A screw-in holder carries the speed needle of an air gripper. Depths are from the gripper's outer face.
- The body has an M5 × 0.5 thread from 1.0 to 6.8 deep, with a 5.5 mm counterbore above it for a 4 × 0.8 O-ring.
- A 2 mm air drilling crosses the hole between 5.3 and 7.3 deep and must stay mostly open.
- The needle has an M3 thread and, further in, a 3.34 mm collar with an O-ring that slides in a 3.4 mm bore. The collar's outer end lies 3.6 deep when shut and must stop at 2.1.
- Air at 0.7 MPa must not be able to blow the needle out.
- An M3 lock nut clamps against the outside, and a spanner must fit.
- 20,000 a year, in oil mist.

Threads inside and out, a seal bore and spanner flats on a piece this small suggest hexagon bar. I turn it from 7 mm C360 brass, with both threads and the bore in one chucking so that the needle points straight at its seat, and nickel plate it.

The head is 2 mm high. The shank is 6 mm long, which covers 0.7 mm of the air drilling and leaves 1.3 mm open.

The 3.4 mm bore enters from the inner end and is 3.9 mm long, so its shoulder lies 2.1 mm deep. The needle goes in from inside; its collar meets that shoulder and can't follow the M3 thread out. The thread is 4.1 mm long.

Under the head a 4.2 mm neck leaves 0.65 mm for the 0.8 mm O-ring, a squeeze of 19 %. The neck's wall is 0.6 mm outside the M3 thread, so the holder is tightened to only 0.6 N m.

CAD program (OpenSCAD, mm):

```openscad
// Throttle holder.

$fn = 96;
eps = 0.01;

M3 = 3;
M5_FINE = 5;
EDGE = 0.2;  // mouth of the seal bore
LEAD_IN = 0.3;
MOUTH = 0.1;  // mouth of the M3 thread, and the hexagon's chamfers
THROTTLE_GLAND_L = 1;
HOLDER_AF = 7;
HOLDER_HEAD = 2;
HOLDER_SHANK = 6;
HOLDER_NECK_D = 4.2;
HOLDER_BORE = 3.4;
HOLDER_BORE_L = 3.9;

// The room of a drilled hole that runs down from z = 0, with a flat end.
module drilled(d, depth, mouth) {
    rotate_extrude()
        polygon([
            [0, eps], [d / 2 + mouth, eps], [d / 2 + mouth, 0],
            [d / 2, -mouth], [d / 2, -depth], [0, -depth]
        ]);
}

// A hexagon on z = 0, chamfered 30 degrees at both ends.
module hexagon(flats, height) {
    corner = flats / 2 / cos(30) + MOUTH;
    face = flats / 2 - MOUTH;
    drop = (corner - face) * tan(30);
    intersection() {
        linear_extrude(height)
            circle(r = flats / 2 / cos(30), $fn = 6);
        rotate_extrude()
            polygon([
                [0, 0], [face, 0], [corner, drop],
                [corner, height - drop], [face, height], [0, height]
            ]);
    }
}

// The shank below the head, with its lead-in and the neck of the gland.
module shank() {
    r = M5_FINE / 2;
    neck = HOLDER_NECK_D / 2;
    rotate_extrude()
        polygon([
            [0, -HOLDER_SHANK], [r - LEAD_IN, -HOLDER_SHANK],
            [r, -HOLDER_SHANK + LEAD_IN], [r, -THROTTLE_GLAND_L],
            [neck, -THROTTLE_GLAND_L], [neck, eps], [0, eps]
        ]);
}

difference() {
    union() {
        hexagon(HOLDER_AF, HOLDER_HEAD);
        shank();
    }
    // M3 thread, down into the seal bore
    translate([0, 0, HOLDER_HEAD])
        drilled(M3, HOLDER_HEAD + HOLDER_SHANK - HOLDER_BORE_L + eps, MOUTH);
    // seal bore
    translate([0, 0, -HOLDER_SHANK])
        rotate([180, 0, 0])
            drilled(HOLDER_BORE, HOLDER_BORE_L, EDGE);
}
```
